- Joins a small gearmotor to the flat underside of a gearbox, with the shaft pointing up into it.
- Datum: the shaft's axis.
- Motor: 37 mm case, its centre at y -7. Boss 12 mm across and 6 high. M3 threads, 5 mm deep, every 60 degrees on a 31 mm circle about the case's centre, starting on +x.
- Gearbox: M3 threads at (±15, -28) and (±16, 9); a 17.5 mm bore above the boss. Its underside must lie flat on the plate.
- Room: a round sleeve of 94 mm bore, centred at y -28. In it, two brackets hold the gearbox by its sides and run down past the plate; their inner faces are at x ±20.
- Torque: 0.4 N m, in both directions.
- Needed: 1,000 a year.

The motor's threads face the gearbox, so its screws must go in before the two meet, with their heads out of the way. A separate plate with countersunk holes allows that: motor to plate first, then plate to gearbox from below.

I use 4 mm S235, laser-cut, countersunk and zinc-plated. A 6.8 mm countersink takes 1.7 mm of the thickness and leaves 2.3 mm under the head. An M3 x 8 then enters the motor by 4 mm, short of the threads' end.

Of the motor's six threads, four are used: two at the sides and two toward -y. At 15.5 mm from the centre, 0.4 N m is only 26 N among them. The gearbox screws sit outside the 37 mm case, so a driver reaches them with the motor in place.

The plate is 39.4 x 49 mm with 2 mm corners, which keeps it inside the sleeve and 0.3 mm clear of each bracket. A 12.2 mm hole centres the motor on its boss.

The part in build123d (millimetres):

```python
"""Motor plate. The shaft's axis is at x 0, y 28 here, and the gearbox lies on the face at z 0."""

import math
from build123d import *

SIDES = (1, -1)
CLEAR = {3: 3.4, 4: 4.5, 5: 5.5, 6: 6.6}  # clearance holes, ISO 273 medium
COUNTERSINK = {3: 6.8, 4: 9.1}  # for ISO 10642 heads
PLATE = 4


def mirrored(*points):
    """Each point and its twin on the other side."""
    return [(side * p[0], *p[1:]) for p in points for side in SIDES]


def circle(d, angles, centre=(0, 0)):
    """Places on a bolt circle."""
    return [(centre[0] + d / 2 * math.cos(math.radians(a)), centre[1] + d / 2 * math.sin(math.radians(a))) for a in angles]


MODULE = 1
WHEEL_TEETH = 40
MOTOR_OFFSET = 7
MOTOR_PCD = 31
MOTOR_BOSS = (12, 6)
WORM_D = 16
WORM_Y = (WORM_D + MODULE * WHEEL_TEETH) / 2
GEARBOX_X = 20
GEARBOX_Y = (-24, 41)
GEARBOX_FOOT_SCREWS = mirrored((15, 0), (16, 37))
PITCH_MOTOR_SCREWS = circle(MOTOR_PCD, (0, 180, 240, 300), (0, WORM_Y - MOTOR_OFFSET))


def holes(points, d):
    """Round holes in the open sketch."""
    with Locations(*points):
        Circle(d / 2, mode=Mode.SUBTRACT)


with BuildPart() as plate:
    with BuildSketch():
        with Locations((0, (GEARBOX_Y[1] - 6) / 2)):
            RectangleRounded(2 * GEARBOX_X - 0.6, GEARBOX_Y[1] + 8, 2)
        holes([(0, WORM_Y)], MOTOR_BOSS[0] + 0.2)
        holes(GEARBOX_FOOT_SCREWS, CLEAR[3])
    extrude(amount=-PLATE)
    with Locations(*PITCH_MOTOR_SCREWS):
        CounterSinkHole(CLEAR[3] / 2, COUNTERSINK[3] / 2, counter_sink_angle=90)

result = plate.part
```
